The rear corners of a workbench top are the first to hit a wall or door frame when the bench is carried. The board is MDF, painted on its face only, and a bare corner crumbles and takes up damp.

- Cover each square corner of the 18 mm board: the face, the underside and both edges.
- The nearest dog hole is centred 44 mm from the side edge and 22 mm from the rear edge. A dog's head turns within 20 mm of that centre and must stay free.
- The cap may not stand far above the face, where work slides over it.
- No holes may be made in the board.
- Two per bench, so 100,000 a year.

With no holes allowed, the cap is glued, and ABS takes glue well and stands knocks. It is a pocket that slides on along the corner's diagonal and covers 26 mm of each edge. Its mouth lies 28 mm from the dog hole's centre, clear of the turning head.

The walls are 2 mm all round, so the cap stands only 2.4 mm above the face. The mouth is 18.7 mm high and narrows slightly inward, which leaves room for paint and glue on an 18 mm board. The outer corner is rounded by 2 mm.

Moulding along the same diagonal lets one plain core form the whole pocket without slides. The cap has no left or right, so one mould serves both corners.

CAD program (OpenSCAD, mm):

```openscad
// Corner cap. The board's corner lies at the origin and points to +z.

$fn = 96;

DRAFT = 1;
BOARD = 18;
CORNER = 30;
CORNER_WALL = 2;

depth = CORNER / sqrt(2);
tip = CORNER_WALL * sqrt(2);

// Square bar along y, standing on its edge, centred at height z
module corner_bar(z, r = 0) {
    translate([0, 0, z])
        rotate([90, 0, 0])
            linear_extrude(2 * BOARD, center = true)
                rotate(45)
                    offset(r = r)
                        square(2 * (CORNER - r), center = true);
}

// Block on z = 0 whose two y faces lean inwards by the draft angle
module drafted_block(width, thickness, height, draft) {
    bottom = thickness / 2;
    top = bottom - height * tan(draft);
    rotate([90, 0, 90])
        linear_extrude(width, center = true)
            polygon([[-bottom, 0], [bottom, 0], [top, height], [-top, height]]);
}

module cap() {
    intersection() {
        translate([0, 0, tip - depth])
            drafted_block(2 * depth + 2 * tip, BOARD + 2 * CORNER_WALL + 0.8,
                          depth + tip, DRAFT / 2);
        corner_bar(tip - depth * 2, CORNER_WALL);
    }
}

module pocket() {
    intersection() {
        translate([0, 0, -depth])
            drafted_block(2 * depth + 2 * tip, BOARD + 0.8, depth, 0.6);
        corner_bar(-depth * 2);
    }
}

difference() {
    cap();
    pocket();
}
```
